Two links of this kind work in each desk robot arm, so we need 60 a year; each joins two pivots 130 mm apart and keeps two levers parallel. At either end it turns on a 5.95 mm brass sleeve, with 5.5 mm free between the sleeve's 10 mm collar and a 9 mm washer. The harder-worked one pushes or pulls with 52 N when its servo gives rated torque at the end of the travel, and with 155 N for a moment if that servo stalls there.

Buckling sets the section, since 5.5 mm between collar and washer leaves little thickness. The rod is 5 mm thick, which gives 0.5 mm of side play, and 10 mm wide. Its buckling load is π² × 3,000 × 104 / 130² = about 180 N: more than three times the rated 52 N, but only just above the 155 N of a stall. The stall must therefore be cut short by the controller.

PLA suits this, being stiff for a printed plastic. Printed flat, the rod has its layers along the pull.

The eyes are 18 mm across, leaving 6 mm of wall round the bore and a full face for collar and washer. They run into the shank with 50 mm radii, so no corner gathers stress. Both bores are reamed to 6 mm in one jig, because their distance and parallelism decide how true the levers stay.

CAD program (build123d, mm):

```python
"""Rod."""

from build123d import *

UPPER_ARM_L = 130
LEAD_IN = 0.4
EYE_D = 6
ROD_T = 5
ROD_EYE_R, ROD_W, ROD_FLARE_R = 9, 10, 50


def layer(y):
    """The side view's plane at y; its normal points to -y."""
    return Plane.XZ.offset(-y)


length = UPPER_ARM_L

with BuildPart() as rod:
    with BuildSketch(layer(ROD_T / 2)) as outline:
        Rectangle(length, ROD_W, align=(Align.MIN, Align.CENTER))
        with Locations((0, 0), (length, 0)):
            Circle(ROD_EYE_R)
        fillet([v for v in outline.vertices() if abs(abs(v.Y) - ROD_W / 2) < 1e-6], ROD_FLARE_R)
    extrude(amount=ROD_T)
    with Locations(layer(0)):
        with Locations((0, 0), (length, 0)):
            Hole(EYE_D / 2)
    chamfer(rod.edges().group_by(Axis.Y)[0] + rod.edges().group_by(Axis.Y)[-1], LEAD_IN)

result = rod.part
```
